- Datum: the upper face of the head on a 3 mm steel rotor shaft, z = 0. The head is 4.2 mm across and lies under this gear.
- Job: take the drive from a motor pinion to the shaft, and pass the rotor's lift upward into a bearing.
- Shaft: a knurl 3.1 mm ±0.02 over its crests, z 0 to 2.5.
- Bearing: underside at z 2.8. Only its inner ring turns; that is 4.1 mm across.
- Pinion: 11 teeth, module 0.3, 20°, profile shift +0.25, z -0.7 to 2.6, 10.65 mm from the shaft's axis. The gear is pushed up into mesh.
- Nothing may reach beyond 9.6 mm from the axis or below z -1.
- Loads: 10 mN m at most, 0.72 N of lift, 7,500 rpm, dry, some dust.
- Volume: 400,000 a year.

With 10.65 mm between centres and module 0.3, the pair has 71 teeth, so this gear has 60. Its shift of -0.25 matches the pinion, and it measures 18.4 mm over the tips, inside the room.

The tooth force is 10 / 9 = 1.1 N. That is light work for moulded acetal, which needs no grease.

The teeth are 2.2 mm wide, but the web is only 0.9 mm thick and has six 3 mm holes, which keeps the rotating mass low. The web sits in the middle of the rim, so the moulding shrinks evenly.

The hub rises to z 2.8 and tapers there to 3.9 mm, so it touches only the bearing's inner ring. Lift goes from the shaft's head straight through it. The bore is 3.02 mm, -0.05/+0.02, which leaves at least 0.04 mm of squeeze on the knurl for the torque. The upper tooth tips have a 0.35 mm lead-in.

The part in build123d (millimetres):

```python
"""Rotor gear. The upper face of the shaft's head, the brief's z = 0, lies at z = 14.4 here."""

import math
from build123d import *

MODULE = 0.3
GEAR_TEETH = 60
SHIFT = 0.25
BACKLASH = 0.08
PLATE_Z = 17.2
GEAR_Z, GEAR_FACE, GEAR_HUB_D, GEAR_WEB = 14.4, 2.2, 5.2, 0.9
TOOTH_LEAD = 0.35
KNURL_D = 3.1


def slope(degrees):
    return math.tan(math.radians(degrees))


def turned(profile, x=0):
    """A round piece from its half section (radius, z), about an upright axis at x."""
    with BuildPart() as body:
        with BuildSketch(Plane.XZ):
            with BuildLine():
                Polyline([(x + r, z) for r, z in profile], close=True)
            make_face()
        revolve(axis=Axis((x, 0, 0), (0, 0, 1)))
    return body.part


def spur_outline(teeth, shift, z):
    """Involute teeth of 20 degrees, the first on the x axis."""
    pitch = MODULE * teeth / 2
    base, root, tip = pitch * math.cos(math.radians(20)), pitch + MODULE * (shift - 1.25), pitch + MODULE * (shift + 0.9)
    involute = lambda r: math.sqrt(max((r / base) ** 2 - 1, 0)) - math.acos(min(base / r, 1))
    half = lambda r: (MODULE * (math.pi / 2 + 2 * shift * slope(20)) - BACKLASH / 2) / (2 * pitch) + involute(pitch) - involute(r)
    polar = lambda r, angle: (r * math.cos(angle), r * math.sin(angle))
    start = max(base, root)
    flank = [start, (start + tip) / 2, tip]
    with BuildSketch(Plane.XY.offset(z)) as outline:
        with BuildLine():
            for k in range(teeth):
                at, following = (2 * math.pi * n / teeth for n in (k, k + 1))
                for side in (-1, 1):
                    ThreePointArc(*(polar(r, at + side * half(r)) for r in flank))
                Line(polar(tip, at - half(tip)), polar(tip, at + half(tip)))
                radii = [start, root] if start > root else [root]
                Polyline([polar(r, at + half(start)) for r in radii] + [polar(r, following - half(start)) for r in radii[::-1]])
        make_face()
    return outline.sketch


def tooth_lead(teeth, shift, face, inward):
    """The ring that is taken off the teeth's ends, so that they slide into mesh."""
    tip = MODULE * (teeth / 2 + shift + 0.9)
    return turned([(tip - 2 * TOOTH_LEAD, face), (tip + 0.2, face), (tip + 0.2, face + inward * (TOOTH_LEAD + 0.1))])


rim, hub, bore = MODULE * (GEAR_TEETH / 2 - 4.7), GEAR_HUB_D / 2, KNURL_D / 2 - 0.04
recess, top = (GEAR_FACE - GEAR_WEB) / 2, GEAR_Z + GEAR_FACE
with BuildPart() as gear:
    extrude(spur_outline(GEAR_TEETH, -SHIFT, GEAR_Z), amount=GEAR_FACE, dir=(0, 0, 1))
    add(tooth_lead(GEAR_TEETH, -SHIFT, top, -1), mode=Mode.SUBTRACT)
    for face, floor in ((GEAR_Z, GEAR_Z + recess), (top, top - recess)):
        add(turned([(0, face), (rim, face), (rim - 0.2, floor), (0, floor)]), mode=Mode.SUBTRACT)
    add(turned([(0, GEAR_Z), (hub - 0.05, GEAR_Z), (hub, GEAR_Z + recess + 0.4), (hub - 0.05, PLATE_Z - 0.5), (1.95, PLATE_Z), (0, PLATE_Z)]))
    add(turned([(0, GEAR_Z), (bore + 0.2, GEAR_Z), (bore, GEAR_Z + 0.3), (bore, PLATE_Z), (0, PLATE_Z)]), mode=Mode.SUBTRACT)
    with BuildSketch(Plane.XY.offset(GEAR_Z)):
        with PolarLocations((rim + hub) / 2, 6):
            Circle(1.5)
    extrude(amount=GEAR_FACE, mode=Mode.SUBTRACT)

result = gear.part
```
